We need a cover for each side of a cleanroom cabinet, which a fitter can take off without removing anything but its earth lead and two screws in the deck above. That makes 50 a year.

The opening is 575 mm wide between posts and 615 mm high between two rails. Datum is the middle of the lower rail's top, at the frame's outer face. Two 5 mm pins stand 9 mm up from that rail at x = ±197.5, 14 mm in. From the upper rail, the tips of two M5 screws hang down 10 mm at x = ±217.5, also 14 mm in; they go into rubber grommets made for 7.5 mm holes in thin sheet. The earth lead fits an M5 stud, welded inside the face at x = −200, 70 mm up.

The face should lie 1.5 mm behind the frame's. There is no load but its own weight and cleaning. It must not rattle or show fasteners from outside.

With the deck screws out, the panel must tip forward, lift off its pins and come away. A folded tray in 1.2 mm DC01 steel does this; it is laser-cut, bent and powder coated.

It measures 571 × 613.2 mm, which leaves 2 mm at each side and 1.8 mm under the upper rail. The upper and lower flanges are 20 mm deep to carry the holes; the side lips are 10 mm and only stiffen the edges. Inner bends equal the sheet's thickness, and the corners stay open, so nothing needs welding there.

The lower flange has 5.8 mm holes for the 5 mm pins. Tipping by 4° uses only 1.2 × tan 4° = 0.1 mm of the 0.8 mm of play, since each pin is held by no more than the sheet's thickness. It brings the top out by 613 × sin 4° = 43 mm, well past the flange's depth. The upper flange has 7.5 mm holes for the grommets, which keep the screw tips from rattling on steel. The face has no holes. The earth stud, which the model leaves out, is welded on before coating and masked, so that the lead meets bare metal.

The model, in build123d:

```python
"""Side panel. Its face is y = 0, which lies 1.5 behind the brief's datum; x and z are the brief's."""

import math
from build123d import *

HALF_W, FRONT, REAR, CORNER_CUT = 600, -620, 360, 345
BASE_Z, DECK_Z, PLATE_T = 90, 815, 10
FRAME_LOW, FRAME_HIGH = BASE_Z + PLATE_T, DECK_Z - PLATE_T
RAIL_W = 30
RAIL_H = 45
SHEET_T, PANEL_SET, PANEL_LIP, PANEL_FLANGE = 1.2, 1.5, 10, 20
PANEL_LOW, PANEL_HIGH, PANEL_HOLE_Y = FRAME_LOW + RAIL_H, FRAME_HIGH - RAIL_H - 1.8, 14
PANEL_GAP, PANEL_PIN_IN, PANEL_SCREW_IN, PANEL_GROMMET = 2, 90, 70, 7.5
END_PANEL_W = 210
UP = (0, 0, 1)
DOWN = (0, 0, -1)
NORTH = (0, 1, 0)


def aim(point, way):
    """The place of a screw or drill that goes in at point along way."""
    return Plane(point, z_dir=-Vector(way)).location


def profile(points, edge=0.5):
    """Half the section (radius, z) of a round piece, anticlockwise, with its square outer corners chamfered."""
    corners = []
    for a, b, c in zip(points[-1:] + points[:-1], points, points[1:] + points[:1]):
        before, after = Vector(b) - Vector(a), Vector(c) - Vector(b)
        size = min(edge, before.length / 2.5, after.length / 2.5)
        if size and b[0] > 0 and before.normalized().cross(after.normalized()).Z > 0.99:
            corners += [Vector(b) - before.normalized() * size, Vector(b) + after.normalized() * size]
        else:
            corners.append(Vector(b))
    return Face(Wire.make_polygon([(p.X, 0, p.Y) for p in corners]))


def hole(points, way, d, depth, sink=0, thread=0, pitch=0, blind=False, reamed=False):
    """Holes from points along way. sink: a 90 degree countersink of that diameter. A blind thread or reamed hole has its pilot beyond it."""
    mouth = [(sink / 2, 0), (d / 2, (d - sink) / 2)] if sink else [(d / 2, 0)]
    core, beyond = ((d - pitch) / 2, 2.5 * pitch) if thread else (d / 2 - 0.1, 0.6)
    end = [(core, -depth), (core, -depth - beyond), (0, -depth - beyond - 0.6 * core)] if blind and (thread or reamed) else [(0, -depth - 0.3 * d * blind)]
    cutter = Solid.revolve(profile([(0, 0), *mouth, (d / 2, -depth), *end], 0), 360, Axis.Z)
    with Locations(*[aim(p, way) for p in points]):
        add(cutter, mode=Mode.SUBTRACT)


def fold(start, end, out, up, t, leg):
    """A flange on the edge start to end of a sheet's outer face, bent toward up with an inner radius of t; it stands 2 t further out."""
    start, out, up = Vector(start), Vector(out), Vector(up)
    spot = lambda a, b: start + out * a + up * b
    arc = lambda r: Edge.make_three_point_arc(spot(0, 2 * t - r), spot(r * 0.5 ** 0.5, 2 * t - r * 0.5 ** 0.5), spot(r, 2 * t))
    legs = Wire.make_polygon([spot(2 * t, 2 * t), spot(2 * t, leg), spot(t, leg), spot(t, 2 * t)], close=False)
    section = Face(Wire([arc(2 * t), *legs.edges(), arc(t), Edge.make_line(spot(0, 0), spot(0, t))]))
    extrude(section, amount=(Vector(end) - start).length, dir=(Vector(end) - start).normalized())


def block(x, y, z, mode=Mode.ADD):
    """A box between the limits x, y and z."""
    with Locations((min(x), min(y), min(z))):
        Box(*(abs(b - a) for a, b in (x, y, z)), align=Align.MIN, mode=mode)


OUTLINE = [(-HALF_W, REAR), (-HALF_W, FRONT + CORNER_CUT), (CORNER_CUT - HALF_W, FRONT), (HALF_W - CORNER_CUT, FRONT), (HALF_W, FRONT + CORNER_CUT), (HALF_W, REAR)]


def facets(corners):
    """For each side of an outline: its frame (x along it, y inward) and its length."""
    return [(Pos((a[0] + b[0]) / 2, (a[1] + b[1]) / 2) * Rot(Z=math.degrees(math.atan2(b[1] - a[1], b[0] - a[0]))), math.dist(a, b)) for a, b in zip(corners, corners[1:] + corners[:1])]


SIDES = list(zip(("Side", "Door", "Front", "Door", "Side", "Rear"), facets(OUTLINE)))
RAIL_L = {kind: length - 2 * RAIL_W for kind, (_, length) in SIDES}
END_X = RAIL_L["Rear"] / 2 - PANEL_GAP - END_PANEL_W / 2
BAY = {**RAIL_L, "Rear": 2 * END_X - END_PANEL_W, "End": END_PANEL_W + 2 * PANEL_GAP}  # the length that a panel fills


def panel_holes(kind, inset):
    return [(s * (BAY[kind] / 2 - inset), PANEL_HOLE_Y) for s in (-1, 1)]


def tray(width, height):
    """A panel with its face on y = 0 and its foot on z = 0, folded inward all round."""
    x, bend = width / 2 - 2 * SHEET_T, 2 * SHEET_T
    block((-x, x), (0, SHEET_T), (bend, height - bend))
    for s in (-1, 1):
        fold((s * x, 0, bend + 1), (s * x, 0, height - bend - 1), (s, 0, 0), NORTH, SHEET_T, PANEL_LIP)
    for z, out in ((bend, DOWN), (height - bend, UP)):
        fold((1 - x, 0, z), (x - 1, 0, z), out, NORTH, SHEET_T, PANEL_FLANGE)


def fixed_panel(kind):
    """Stands on two pins; the tips of two screws from the deck hold its top. With those out it tilts forward and lifts off."""
    tray(BAY[kind] - 2 * PANEL_GAP, PANEL_HIGH - PANEL_LOW)
    hole([(x, y - PANEL_SET, 0) for x, y in panel_holes(kind, PANEL_PIN_IN)], UP, 5.8, SHEET_T)
    hole([(x, y - PANEL_SET, PANEL_HIGH - PANEL_LOW) for x, y in panel_holes(kind, PANEL_SCREW_IN)], DOWN, PANEL_GROMMET, SHEET_T)


with BuildPart() as panel:
    fixed_panel("Side")

result = panel.part
```
